The hand chain of a beam trolley must not jump off its wheel when someone pulls it aslant. We want a fixed guard on each side of the wheel, where the chain runs on and off: two per trolley, 3,000 a year.

Datum is the outer face of the side plate that carries the wheel. The plate is 20 mm thick and can be drilled to suit, 76 mm from the wheel's axis. The wheel's rim is 138 mm across and reaches from 44 to 69 mm out. The chain's wire is 5 mm thick. Behind the plate a track wheel turns, so nothing may stand out there.

Reckon with 200 N sideways from the chain, 56.5 mm out.

A straight round rod is enough, if the gap to the rim is smaller than the wire. At 10 mm across it leaves 76 − 5 − 69 = 2 mm, so no link gets through.

The chain's push gives 200 N x 56.5 mm = 11.3 N m, or 115 MPa in the rod at the plate. A 6 mm rod would also close the gap, but at 530 MPa it would bend.

It is turned from free-cutting steel and blackened. It stands 69 mm out, level with the rim's outer edge, and runs 20 mm into the plate, flush with the far face. The full diameter continues through the plate, with no neck where the bending is greatest. Its knurled end is pressed into a 9.9 mm hole, so there is no weld or thread. A slim lead-in, 1.5 mm long, starts it straight, and the outer end has a 0.5 mm chamfer for the hands.

CAD program (OpenSCAD, mm):

```openscad
// Guide rod. Z = 0 is the side plate's outer face; the rod stands out towards -Z and runs into the plate towards +Z.

$fn = 96;

PLATE_T = 20;
BOLT_CHAMFER = 3;
NUT_H = 31;
SLEEVE_L = 67;
SHIM_T = 4;  // one lies under each nut as its washer
INNER_X = PLATE_T / 2 + SLEEVE_L;
OUTER_X = INNER_X + PLATE_T;
CHAIN_W = 17;
CHAIN_GAP = 10;
CHAIN_X = OUTER_X + SHIM_T + NUT_H + BOLT_CHAMFER + CHAIN_GAP + CHAIN_W / 2;
RIM_W = 25;
ROD_D = 10;
ROD_L = CHAIN_X + RIM_W / 2 - OUTER_X;
ROD_LEAD = 1.5;
BREAK = 0.5;

rotate_extrude()
    polygon([
        [0, -ROD_L],
        [ROD_D / 2 - BREAK, -ROD_L],
        [ROD_D / 2, -ROD_L + BREAK],
        [ROD_D / 2, PLATE_T - ROD_LEAD],
        [ROD_D / 2 - BREAK, PLATE_T],
        [0, PLATE_T],
    ]);
```
